A beam is needed fore and aft under a cargo drone's equipment tray, to carry the tray and a hook plate for the load; 60 a year, outdoors. It fills the 30 mm between the tray and two crossbars that lie 170 mm ahead of and behind the middle, where M4 bolts go down into them, while M5 bolts 16 mm either side of the middle hold the hook plate underneath; a round spacer 10 mm across surrounds each bolt and takes its clamping force. At full thrust cargo and engine weigh 400 N at the middle, and tank, batteries and radiator 170 N about 95 mm behind the rear crossbar; the tray runs from 194 mm ahead to 386 mm behind.

Between the crossbars the beam sees 400 N × 340 mm / 4 = 34 N m, and behind the rear one 16 N m. The height is given, so a stock box section in 6061-T6, 20 × 30 mm with 2 mm walls, suits well: it is stiff upright, and needs only sawing and drilling.

The spacers go in from above. At each bolt the top wall is opened to 10.2 mm, and the bottom wall keeps a plain clearance hole, so the spacer stands on it and the bolt cannot crush the box. This weakens the section most beside the middle, where it still has about 960 mm³: 31 N m gives 32 MPa, of a yield of 276.

It runs from 186 mm ahead to 360 mm behind the middle, 546 mm in all. The long tail is there to support the tray beyond the last crossbar, where the tank stands on it and the radiator hangs from it.

The part in CadQuery (millimetres):

```python
"""Keel."""

import cadquery as cq

CLEAR = {3: 3.4, 4: 4.5, 5: 5.5, 6: 6.6, 8: 8.4}
LEG_Y = 170
KEEL_W, KEEL_H, KEEL_WALL, KEEL_YS = 20, 30, 2, (-186, 360)
KEEL_SPACER = 10  # inside the keel, so that its bolts clamp solid metal
EYE_BOLTS = 16

KEEL_HOLES = ((-LEG_Y, 4), (LEG_Y, 4), (-EYE_BOLTS, 5), (EYE_BOLTS, 5))  # y and bolt

piece = (
    cq.Workplane("XZ", origin=(0, KEEL_YS[1], 0))
    .rect(KEEL_W, KEEL_H)
    .rect(KEEL_W - 2 * KEEL_WALL, KEEL_H - 2 * KEEL_WALL)
    .extrude(KEEL_YS[1] - KEEL_YS[0])
)
for y, d in KEEL_HOLES:
    hole = cq.Workplane("XY", origin=(0, y, 0))
    piece = piece.cut(hole.circle(CLEAR[d] / 2).extrude(KEEL_H, both=True))
    piece = piece.cut(hole.circle((KEEL_SPACER + 0.2) / 2).extrude(KEEL_H))

result = piece
```
